Datum: x aft of the vehicle's rear axle, y from its middle, z up from the outer face of its floor, mm.
- Closes the battery bay in the belly of a radio-controlled vehicle and carries the 200 g pack, landings included.
- Opening: x -179.5 to -70.5, y ±29.5, corner radius 2; the pack lies from z 2 up.
- Rear wall of the bay: two windows 12 wide at y ±12, open from z 2 upward, 2.7 deep.
- Two ribs on that wall, at y ±23, end at z 2.2.
- Latch: a disc of radius 10 turning at x -192.3, y 0, with its upper face at z 5.8. Open, its flat lies at x -187.3. Aft of x -187, from y -5 to 10, the recess over it is open to z 8.4.
- Pack leads leave toward -y in a channel 7.5 wide at x -132.
- Opens without tools; stones scrape it.
- 100,000 a year.

No tools and one latch mean the door hooks in at one end and is held at the other. It is a 2 mm ABS plate with 0.4 mm clearance round it, moulded in one piece.

Two tongues at the rear reach 2.6 mm past the face of the bay's wall, into the windows, and rest on the floor there. The door swings up about them until its front tab meets the roof of the latch's recess, 0.2 mm above its shut position; the ribs keep the rear edge from lifting.

At the front a 2.4 mm tab steps up and lies on the latch's disc. It ends at x -186.4: that is 4 mm over the disc when shut, and 0.9 mm clear of the flat when open. The pack's weight therefore presses the tab onto the latch, not against a snap.

A narrow wing covers the lead channel out to y -40, so the leads can't hang down. Five outside ribs, 1 mm high, take the scraping. A notch in the front edge gives a fingernail something to pull.

The model, in build123d:

```python
"""Battery door."""

import functools
from build123d import *

WALL = 2
DRAFT = 1
SIDES = (-1, 1)  # left, right
FLOOR_Z = 20
BAY_X = (-179.5, -70.5)
BAY_HALF_W = 29.5
BAY_RIB = 4.5
TONGUE_Y, TONGUE_W, TONGUE_REACH = 12, 10, 2.6
LEAD_CHANNEL_X = -132
LEAD_CHANNEL_W = 7.5
PACK = (101, 57, 15)
PACK_X = BAY_X[1] - BAY_RIB - PACK[0] / 2
DOOR_GAP, DOOR_PLAY, DOOR_WING_Y = 0.4, 0.2, -40
DOOR_RIBS, DOOR_RIB_PITCH = 5, 14
LATCH_X = -192.3
LATCH_Z = 26
LATCH_D = 20
LATCH_FLAT = 5
LATCH_PLAY = 0.2
DOOR_TAB_X, DOOR_TAB_Y, DOOR_TAB_T, DOOR_TAB_HEEL = LATCH_X + LATCH_FLAT + 0.9, (-4.5, 9.5), 2.4, 12
DOOR_TAB_Z = LATCH_Z - LATCH_PLAY  # it lies on the latch


def drafted(outline, root, tip, draft):
    """A plan drawn out from the height root to the height tip, narrowing by the draft."""
    with BuildPart() as prism:
        extrude(outline, abs(tip - root), taper=draft)
        if tip < root:
            mirror(about=Plane.XY, mode=Mode.REPLACE)
    return Pos(0, 0, root) * prism.part


def pad(xs, ys, root, tip, radius=0, draft=DRAFT):
    """A block between two x and two y at its root, drafted toward its tip along z."""
    with BuildSketch() as outline:
        with Locations((sum(xs) / 2, sum(ys) / 2)):
            Rectangle(abs(xs[1] - xs[0]), abs(ys[1] - ys[0]))
        if radius:
            fillet(outline.vertices(), radius)
    return drafted(outline.sketch, root, tip, draft)


def span(middle, width):
    return middle - width / 2, middle + width / 2


@functools.cache
def make_battery_door():
    """z = 0 is its outer face; x and y are the brief's. FLOOR_Z, LATCH_Z and DOOR_TAB_Z are heights above the ground."""
    front, rear = BAY_X[0] + DOOR_GAP, BAY_X[1] - DOOR_GAP
    riser, tab_z = (BAY_X[0] - 0.1 - DOOR_TAB_T, BAY_X[0] - 0.1), DOOR_TAB_Z - FLOOR_Z
    with BuildPart() as tab:  # it steps up over the latch
        add(pad((DOOR_TAB_X, front + 1), DOOR_TAB_Y, 0, tab_z + DOOR_TAB_T))
        add(pad((LATCH_X, riser[0]), span(0, 2 * LATCH_D), 0, tab_z), mode=Mode.SUBTRACT)
        add(pad((riser[1], PACK_X), span(0, 2 * LATCH_D), tab_z + DOOR_TAB_T, WALL), mode=Mode.SUBTRACT)
        add(pad((riser[0], riser[0] + DOOR_TAB_HEEL), DOOR_TAB_Y, 0, -1, draft=5))
    with BuildPart() as door:
        add(pad((front, rear), span(0, 2 * (BAY_HALF_W - DOOR_GAP)), 0, WALL, 2))
        add(tab.part)
        for side in SIDES:
            add(pad((rear - WALL, rear - 0.1), span(side * TONGUE_Y, TONGUE_W), WALL, 2 * WALL))
            add(pad((rear - 1, BAY_X[1] + TONGUE_REACH), span(side * TONGUE_Y, TONGUE_W - 0.4), WALL + DOOR_PLAY, 2 * WALL))
        add(pad(span(LEAD_CHANNEL_X, LEAD_CHANNEL_W - 2 * DOOR_GAP), (DOOR_WING_Y, 0), 0, WALL, 1))  # keeps the pack's leads in their channel
        for k in range(DOOR_RIBS):
            add(pad(span(PACK_X + (k - DOOR_RIBS // 2) * DOOR_RIB_PITCH, 1.2), span(0, 44), 0, -1, draft=5))
        add(pad((front - 1, front + 3), (12, 24), -1, WALL + 1, 0.8), mode=Mode.SUBTRACT)  # fingernail notch
    return door.part


result = make_battery_door()
```
